A robot's cables rise through the middle of its turning base joint, and this fixed part keeps them off the moving parts and gives the joint's oil seal something to run on. Take the flat face round the base's central hole as zero: below it the base has a 60 mm bore, 22 mm deep, ending on a ledge with a 54 mm cable hole; above it, gears and turret turn round the part in a 64 mm bore up to 149 mm, and a lip seal for a 60 mm shaft sits from 130 to 138 mm. The joint swings through 340° at up to 195°/s, there is grease outside and cable inside, and 3,000 are needed a year.

The part needs a round, hard-wearing track and a firm hold in the base, so I turn it from C45 steel tube and oil it.

The bore is 54 mm, flush with the cable hole below, so no ledge catches the cables. The foot is 60.07 mm over 21.5 mm and is pressed into the 60 mm bore. Above it the body grows to 62 mm. That 1 mm shoulder lands on the base's face and sets the height, and still leaves 1 mm to the turning 64 mm bore. A 22 mm foot would meet the ledge at the same moment, so either could stop it first; at 21.5 mm the foot stays 0.5 mm clear of the ledge.

At 126 mm the outside steps back to 60 mm for the seal, 4 mm before the seal begins. The tube ends at 144 mm, 5 mm below the turret's top. The seal has to slide over this end, lip first, when the turret is lowered, and a 0.6 mm lead-in is too small for that. It would narrow the end only to 58.8 mm, where a seal for a 60 mm shaft wants about 56 mm, so the lip could catch and fold. The end is therefore a smooth 20° taper, 2 mm deep and 5.5 mm long, which narrows it to 56 mm; it starts at 138.5 mm, just past the seal. The bore has a 0.6 mm lead-in at both ends, for the cables. Surface speed is only 3.4 rad/s × 30 mm = 0.1 m/s, so the lip stays cool, but turning leaves a fine helix that would carry grease past it and wear it. C45 tube as supplied is also too soft, at about 200 HB where seal makers ask for 45 HRC, so lip and grit would wear a groove in it. I therefore have the track induction-hardened to at least 45 HRC, about 1 mm deep and ending short of the taper, whose 1 mm rim would harden right through, and then plunge-ground to 60 mm, at Ra 0.2 to 0.8 µm.

The part in CadQuery (millimetres):

```python
"""Cable tube, upright along z. The brief's zero, the face round the base's hole, is at z = 236 (CARRIER_FLOOR)."""

import cadquery as cq

LEAD = 0.6  # lead-in of seats
TIGHT = 0.07  # on a tube that is pressed in
BASE_TOP = 240
CARRIER_FLOOR = BASE_TOP - 4
TUBE_D = 60
TUBE_BODY = 62
TUBE_BORE = 54
TUBE_FOOT = 214.5  # the foot ends 0.5 above the bore's ledge, so that the shoulder lands first
TUBE_TOP = 380
J1_SEAL_AT = 366
SEAL_TAPER = (2, 5.5)  # depth and length, 20 degrees; the seal's lip slides on over it

TUBE_PROFILE = [
    (TUBE_BORE / 2, TUBE_FOOT),
    ((TUBE_D + TIGHT) / 2, TUBE_FOOT),
    ((TUBE_D + TIGHT) / 2, CARRIER_FLOOR),
    (TUBE_BODY / 2, CARRIER_FLOOR),
    (TUBE_BODY / 2, J1_SEAL_AT - 4),
    (TUBE_D / 2, J1_SEAL_AT - 4),
    (TUBE_D / 2, TUBE_TOP - SEAL_TAPER[1]),
    (TUBE_D / 2 - SEAL_TAPER[0], TUBE_TOP),
    (TUBE_BORE / 2, TUBE_TOP),
]

tube = (
    cq.Workplane("XZ")
    .polyline(TUBE_PROFILE)
    .close()
    .revolve(360, (0, 0), (0, 1))
)

# lead-ins: both rims of the foot, and the bore's rim at the top
tube = tube.faces("<Z").edges().chamfer(LEAD)
tube = tube.faces(">Z").edges(cq.selectors.RadiusNthSelector(0)).chamfer(LEAD)

result = tube
```
